Disposable mixing tubes are clamped under a resin valve by a nut that operators change many times a day. Measure downward from the valve's flange. A male 7/8-14 UNF thread, of stainless steel 303, runs from 3 to 13 mm. The tube's bell has a 19 mm lip at 14 mm, is 18 mm across down to 22 mm, then narrows evenly to the tube's 14 mm at 30 mm. Tightening must draw the bell up by as much as 1 mm onto a cone inside it. Liquid at up to 25 bar pushes the bell off over a 16.6 mm circle. Resin and amine hardener get on everything, and solvent follows. One per machine, 120 a year.

Hands and spanners both turn this nut, so it starts as 25.4 mm hexagon bar. Stainless steel 303 machines well and survives resin and solvent. But the valve's thread is 303 too, and two such threads can gall and seize once solvent has washed them dry. The thread therefore needs a smear of silicone-free anti-seize paste after each wash. The bar is sawn 34 mm long, bored, tapped and chamfered at both ends.

The 7/8-14 thread is 13 mm deep. Below it the 20.4 mm bore clears the bell's 19 mm lip. An inner cone then narrows from 18 to 14.5 mm at the same slope as the bell's shoulder, so it bears on 7 of the shoulder's 8 mm. The tube passes out through a 14.5 mm bore.

When the nut first touches the bell, its top is 2 mm below the flange. It can rise the full 1 mm without landing, so all its pull goes into the bell.

At 25 bar the bell pushes with 216 mm² x 2.5 MPa = 540 N. The thinnest wall, outside the thread, has about 170 mm², so the liquid causes only 3 MPa. A spanner pulled to 20 N m loads the nut more: 20 N m / (0.2 x 22.2 mm) = 4500 N, or 26 MPa. Stainless steel 303 yields at over 200 MPa.

The part in CadQuery (millimetres):

```python
"""Mixer nut. Its cone draws the tube's bell onto the valve's cone; it stands clear of the valve's flange, so all its pull goes into the bell.

z = 0 is the nut's top, 2 mm below the flange when the nut first touches the bell; z points up."""

import math

import cadquery as cq

PIPE_1_8, PIPE_1_4, PIPE_3_4 = 9.73, 13.16, 26.44  # pipe threads, listed for the pitch table only; this nut has none
MIXER_THREAD = 22.23  # 7/8-14 UNF, as on the nuts of bell-mouth static mixers
PITCH = {2.5: 0.45, 3: 0.5, 4: 0.7, 5: 0.8, 6: 1, 8: 1.25, 16: 2, MIXER_THREAD: 1.814, PIPE_1_8: 0.907, PIPE_1_4: 1.337, PIPE_3_4: 1.814}
NOSE_L = 13
BELL_D = 18
BELL_L = 8
BELL_GAP = 1
MIXER_NUT = 25.4
MIXER_NUT_GAP = 2  # to the valve's flange, left for drawing the bell tight
MIXER_NUT_TAP = NOSE_L + 2 - MIXER_NUT_GAP
MIXER_NUT_L = 34
MIXER_D = 14


def turned(outline):
    """Revolves an outline of (diameter, height) points about z."""
    return cq.Workplane("XZ").polyline([(d / 2, h) for d, h in outline]).close().revolve(360, (0, 0, 0), (0, 1, 0))


MIXER_NUT_ROOM, MIXER_NUT_CORE = NOSE_L + BELL_GAP + BELL_L - MIXER_NUT_GAP, round(MIXER_THREAD - PITCH[MIXER_THREAD], 1)
MIXER_NUT_LINE = [(MIXER_NUT_CORE, 0), (MIXER_NUT_CORE, -MIXER_NUT_ROOM), (BELL_D, -MIXER_NUT_ROOM), (MIXER_D + 0.5, 1 - MIXER_NUT_ROOM - BELL_L)]
MIXER_NUT_BLANK = [(0, 0), (MIXER_NUT - 0.5, 0), (MIXER_NUT + 5, -1.6), (MIXER_NUT + 5, 1.6 - MIXER_NUT_L), (MIXER_NUT - 0.5, -MIXER_NUT_L), (0, -MIXER_NUT_L)]

result = (
    cq.Workplane("XY")
    .polygon(6, MIXER_NUT / math.cos(math.pi / 6))
    .extrude(-MIXER_NUT_L)
    .intersect(turned(MIXER_NUT_BLANK))
    .faces(">Z")
    .workplane()
    .hole(MIXER_THREAD, MIXER_NUT_TAP)
    .cut(turned([(0, 0), *MIXER_NUT_LINE, (MIXER_D + 0.5, -MIXER_NUT_L), (0, -MIXER_NUT_L)]))
)
```
